Job: keep two upright steel ribs from leaning sideways under a robot arm's mounting plate.

Interfaces, from the arm's vertical axis:
- The ribs' facing sides are 120 mm to the left and right, parallel.
- The vehicle's floor plate is below and the mounting plate above, 130 mm apart.
- One of your parts stands across the gap 170 mm ahead of the axis, another 170 mm behind it.

Between them the four uprights close off a box. Air must pass through it, and so must a cable with a 40 mm plug. Share 2 kN of side force between the two parts; it comes when the arm stops hard. The space is dry. Quantity: 80 a year.

In its own plane even a thin plate is stiff, so this can be a simple laser-cut piece of S235, welded in place. It measures 240 × 130 mm to fill the gap between the ribs and the height between the plates.

A 50 mm round hole in the middle passes the 40 mm plug with 5 mm all round and vents the box. It leaves 40 mm of plate above and below. At the hole's height the plate still has (240 − 50) × 20 = 3,800 mm², so 1 kN of side force makes only 0.3 MPa of shear.

The 20 mm thickness is therefore not a matter of strength. It matches the two ribs, which are 20 mm thick as well, so all four uprights can be cut from the same plate. The fillet welds lie beside the part, and a thinner one would take them too. The part is symmetrical and fits either way round at both places.

The part in build123d (millimetres):

```python
"""Cross rib, drawn lying flat: x runs across the gap between the ribs, y points up once it is fitted, and z is the thickness.
The origin is the hole's centre on one face, not the arm's axis."""

from functools import cache
from build123d import *

FOOT_Z = 430
CASTOR_H = 170
CASTOR_PLATE = 12
RAIL_H = 80
RAIL_Z = CASTOR_H + CASTOR_PLATE
FLOOR_T = 8
FLOOR_Z = RAIL_Z + RAIL_H + FLOOR_T
ARM_PLATE_T = 30
RIB_T = 20
RIB_Y = 130
RIB_H = FOOT_Z - ARM_PLATE_T - FLOOR_Z


@cache
def make_cross_rib():
    with BuildPart() as rib:
        with BuildSketch():
            Rectangle(2 * RIB_Y - RIB_T, RIB_H)
            Circle(25, mode=Mode.SUBTRACT)  # vent and cable way
        extrude(amount=RIB_T)
    return rib.part


result = make_cross_rib()
```
